This piece closes the bottom of the sample chamber in a small spectrophotometer cell, and keeps the chamber's two side blocks apart. Measured from the cell's foot and upright axis, the windows' inner faces lie 5 mm in front of and behind the axis, and the chamber must run from 10 to 20 mm high and hold 300 µL. The side blocks are fused silica, 10 mm wide, and stand on the same foot plane. A 2 mm pipette tip must reach the bottom, and light below the chamber must be stopped. In the worst case the holder bears on this piece alone, which then takes a 50 N thumb push from the side blocks. It meets water, ethanol and steam at 121 °C; 2,000 are needed a year.

The chamber's volume sets the thickness: 300 / (10 × 10) = 3 mm, which leaves 0.5 mm on each side of the tip. The piece is 10 mm wide to meet both windows, and 10 mm high to bring its top to the chamber's bottom.

I use black quartz glass. It stops light over the full 10 mm depth, expands like the side blocks, and allows fused joints with no glue near the sample. Each side joint is 10 × 10 mm, so 50 N gives 50 / 200 = 0.25 MPa in shear.

A plain block can be diced from plate, and all its faces are open for grinding and polishing. It has no bevels, because every edge meets a neighbour or lies in the foot plane between the side blocks.

The part in FreeCAD (millimetres):

```python
"""Floor. Floor of the chamber, and the spacer between its cheeks.

Drawn lying flat: the foot is on y = 0, height runs along y, and x runs from window to window.
The thickness runs along z from 0, so the cell's upright axis lies at x = 0, z = 1.5.
"""

import FreeCAD as App
import Part
from FreeCAD import Vector

PATH = 10  # standard light path between the windows
BEAM_Z = 15  # standard beam height; the aperture is centred on it
SLOT_W, SLOT_H = 3, 10  # aperture: the chamber behind it holds the nominal 300 µL
FLOOR_Z = BEAM_Z - SLOT_H / 2
height = FLOOR_Z
thickness = SLOT_W

piece = Part.makeBox(PATH, height, thickness, Vector(-PATH / 2, 0, 0))

result = piece
Part.show(result)
```
